Behind the soft front pad of a robot's palm there must be something stiff, which passes the grip to the frame. From the wrist's centre, x runs toward the little finger and z toward the fingertips. The palm's skin is 25 mm from the mid-plane at z = 36, 16.5 at 72 and 14 at 108; its edges run from x = -43.5 to 47 at z = 36, and from -46.5 to 52.5 at 108. The pad takes the outer 1.5 mm, above the line x + z = 37; a metal cover lies below that line. The frame's front face is 3 mm from the mid-plane, with 2.7 mm holes at (-13.5, 79), (27, 80) and (36, 44). Four knuckles, 16 × 13 mm, pass out at the top, 12.5° apart on a 125 mm arc about (4, -12). A gripped handle presses with up to 170 N. Cables fill the space inside. Quantity: 200 a year.

What is asked for is a curved shell with posts inside, 200 times a year. A mould would be dear for that number, and milling would cut most of a block away, so it is printed in PA12.

The shell follows the palm's skin 1.5 mm down, to leave room for the pad, and is 2.2 mm thick. The middle stays open for the cables. It rounds over at the top, with a notch for each knuckle, and stops 0.3 mm short of the metal cover's line.

Three bosses, 7.5 mm across, reach from the shell to the frame at its holes. Each has a 3.5 mm hole, 6.5 deep, for a heat-set M2.5 insert, so screws from behind the frame pull the carrier down and nothing shows in front. A handle need not press on all three alike. If one boss takes the whole 170 N, it bears it on 34.6 mm², at 4.9 MPa, about a tenth of printed PA12's strength.

The part in build123d (millimetres):

```python
"""Front carrier."""

from functools import cache
from math import cos, radians, sin
from build123d import *

WRIST_R = 32
PALM_ROWS = [(0, -32, 32, 32, 0.552), (18, -39, 41.5, 28.5, 0.64), (36, -43.5, 47, 25, 0.71), (54, -46, 50, 20.5, 0.77),
             (72, -47, 52, 16.5, 0.8), (90, -47, 52.5, 14.5, 0.82), (108, -46.5, 52.5, 14, 0.82)]
SLANT, PAD_EDGE_Z = 45, 37  # the line x + z = 37 between metal cover and pad
FAN_X, FAN_Z, FAN_R, FAN_STEP = 4, -12, 125, 12.5  # the knuckles stand on an arc
FAN = [FAN_STEP * (k - 1.5) for k in range(4)]
CROWN_R, CROWN_HALF, CROWN_ROUND = 116, 13.5, 7
PAD_T, CARRIER_T, CARRIER_GAP = 1.5, 2.2, 0.3
FRAME_T = 6
CARRIER_SCREWS = [(-13.5, 79), (27, 80), (36, 44)]
CARRIER_BOSS = 7.5
LINK_W = 16
LINK_T = 13
KNUCKLE_FOOT = 17
DIAGONAL = dict(x_dir=(-cos(radians(SLANT)), 0, sin(radians(SLANT))), z_dir=(sin(radians(SLANT)), 0, cos(radians(SLANT))))
PAD_EDGE = Plane((0, 0, PAD_EDGE_Z), **DIAGONAL)
KNUCKLES = [Pos(FAN_X, 0, FAN_Z) * Rot(0, a, 0) * Location(Plane((0, 0, FAN_R), (0, 0, 1), (1, 0, 0))) for a in FAN]
CUT = Mode.SUBTRACT
ON_BASE = (Align.CENTER, Align.CENTER, Align.MIN)


@cache
def palm_loft(wall=0):
    """The front half of the palm, `wall` under its skin."""
    with BuildPart() as palm:
        for z, x0, x1, half, full in PALM_ROWS:
            middle, y = (x0 + x1) / 2, wall - half
            with BuildSketch(Plane.XY.offset(z)):
                with BuildLine():
                    for x in (x0 + wall, x1 - wall):
                        Bezier((x, 0), (x, full * y), (middle + full * (x - middle), y), (middle, y))
                    Line((x0 + wall, 0), (x1 - wall, 0))
                make_face()
        loft()
    return palm.part


@cache
def pad_body(wall):
    """The palm above the pad's edge, rounded over under the knuckles and notched for them."""
    fan = Plane((FAN_X, 0, FAN_Z), (0, 0, 1), (-1, 0, 0))
    corner = (CROWN_R - wall, wall - CROWN_HALF)
    with BuildPart() as body:
        add(palm_loft(wall))
        with BuildSketch(fan) as crown:
            Polygon((0, 5), (0, -4 * CROWN_HALF), (CROWN_R / 2, wall - 2.2 * CROWN_HALF), corner, (corner[0], 5), align=None)
            fillet(crown.vertices().sort_by_distance(corner)[0], CROWN_ROUND - wall)
        revolve(axis=Axis(fan.origin, (0, 1, 0)), mode=Mode.INTERSECT)
        split(bisect_by=PAD_EDGE)
        if wall <= PAD_T:
            with Locations([knuckle * Pos(-KNUCKLE_FOOT / 2, 0, 0) for knuckle in KNUCKLES]):
                Box(KNUCKLE_FOOT, LINK_T + 0.5, LINK_W + 0.5, mode=CUT)
    return body.part


def towards(points, y, way):
    """Places on the palm at depth y that look along way * y."""
    return [Plane((x, y, z), (1, 0, 0), (0, way, 0)) for x, z in points]


@cache
def carrier():
    with BuildPart() as bosses:
        with Locations(towards(CARRIER_SCREWS, -FRAME_T / 2, -1)):
            Cylinder(CARRIER_BOSS / 2, WRIST_R, align=ON_BASE)
    with BuildPart() as shell:
        add(pad_body(PAD_T))
        add(pad_body(PAD_T + CARRIER_T) - bosses.part, mode=CUT)
        split(bisect_by=PAD_EDGE.offset(CARRIER_GAP))
    return shell.part


with BuildPart() as front:
    add(carrier())
    with Locations(towards(CARRIER_SCREWS, -FRAME_T / 2, 1)):
        Hole(3.5 / 2, 6.5)  # heat-set inserts M2.5

result = front.part
```
